Inside a hollow handle a latch rocks on a loose pin, which lies in slots open to the rear. This part closes the slots and backs the latch's spring. Datum: pin axis; x across, y to the rear, z up, mm.

- Pin: 2 in diameter, pressed rearwards with 106 N when someone pulls on the shut handle.
- Two screw bosses end at y 1, level with the back of the pin. Their 2.2 mm tapping screws are at x ±6, z 7.3.
- Spring: 4.5 outside, 3.3 inside, axis x 0, z 6, ending at y 1; it pushes rearwards with up to 16 N and must stay centred.
- The latch's legs pass on both sides, inner faces at x ±7.25, up to z 2.5, and rock by 10°.
- The handle's roof is at z 10.5. On the left it slopes down from x -8 to the side wall at x -9.7, z 7.5, so a square top corner would strike it.
- Yearly number: 20,000.

Everything to be held ends in one plane, y 1, so a flat plate does all of it. The difficulty is that the pin pushes the plate away from its bosses, 7.3 mm below the screws.

That is 106 × 7.3 = 774 N·mm on the section through the two screw holes, 12.6 wide and 1 thick, or about 370 MPa. Soft sheet would bend, so the plate is C45, blanked, then hardened and tempered to 42 HRC and blackened.

It is T-shaped. The upper part is 17.4 wide, for the screws. The lower part is 13.5 wide, passes between the latch's legs with 0.5 to spare each side, and reaches 2.5 below the pin's axis so that it covers the pin's full diameter.

A half-sheared peg, 3 in diameter and 0.5 high, enters the spring and keeps it centred without another piece.

The part in OpenSCAD (millimetres):

```openscad
/*
Retainer. It backs the spring, and holds the latch pin against a pull on the latched handle.

The pin's axis, the brief's datum, lies at x -20, y -13, z 91 here.
*/

$fn = 96;

SHEET = 1;
LATCH_X = -20;
LATCH_Y = -13;
LATCH_Z = 91;
LATCH_PIN = [2, 24];
HOOK_WIDTH = 16.5;
SPRING_Z = 97;
SPRING_PEG = [3, 0.5];
RETAINER_Y = LATCH_Y + LATCH_PIN[0] / 2;
BOSS_PITCH = 12;
BOSS_Z = 98.3;

wide = BOSS_PITCH / 2 + 2.7;
narrow = HOOK_WIDTH / 2 - SHEET - 0.5;
top = BOSS_Z + 2.7;
neck = BOSS_Z - 3.5;
bottom = LATCH_Z - 2.5;

eps = 0.01;

// The x, z plane at y, centred on the latch; it faces the front.
module across(y, z = 0) {
    translate([LATCH_X, y, z]) rotate([90, 0, 0]) children();
}

// A pair of round corners, centred at height z and reaching x = +-half.
module corners(half, z, r) {
    for (s = [-1, 1]) translate([s * (half - r), z]) circle(r);
}

module outline() {
    hull() {
        corners(wide, neck + 0.5, 0.5);
        corners(wide, top - 2.5, 2.5);
    }
    hull() {
        corners(narrow, bottom + 1, 1);
        translate([-narrow, neck]) square([2 * narrow, 1]);
    }
}

difference() {
    union() {
        across(RETAINER_Y + SHEET) linear_extrude(SHEET) outline();

        // a half-sheared peg, and the pit behind it
        across(RETAINER_Y + eps, SPRING_Z)
            cylinder(d = SPRING_PEG[0], h = SPRING_PEG[1] + eps);
    }
    across(RETAINER_Y + SHEET + eps, SPRING_Z)
        cylinder(d = SPRING_PEG[0], h = SPRING_PEG[1] + eps);

    // screw holes
    across(RETAINER_Y + SHEET + eps, BOSS_Z)
        for (s = [-1, 1])
            translate([s * BOSS_PITCH / 2, 0, 0])
                cylinder(r = 1.2, h = SHEET + 2 * eps);
}
```
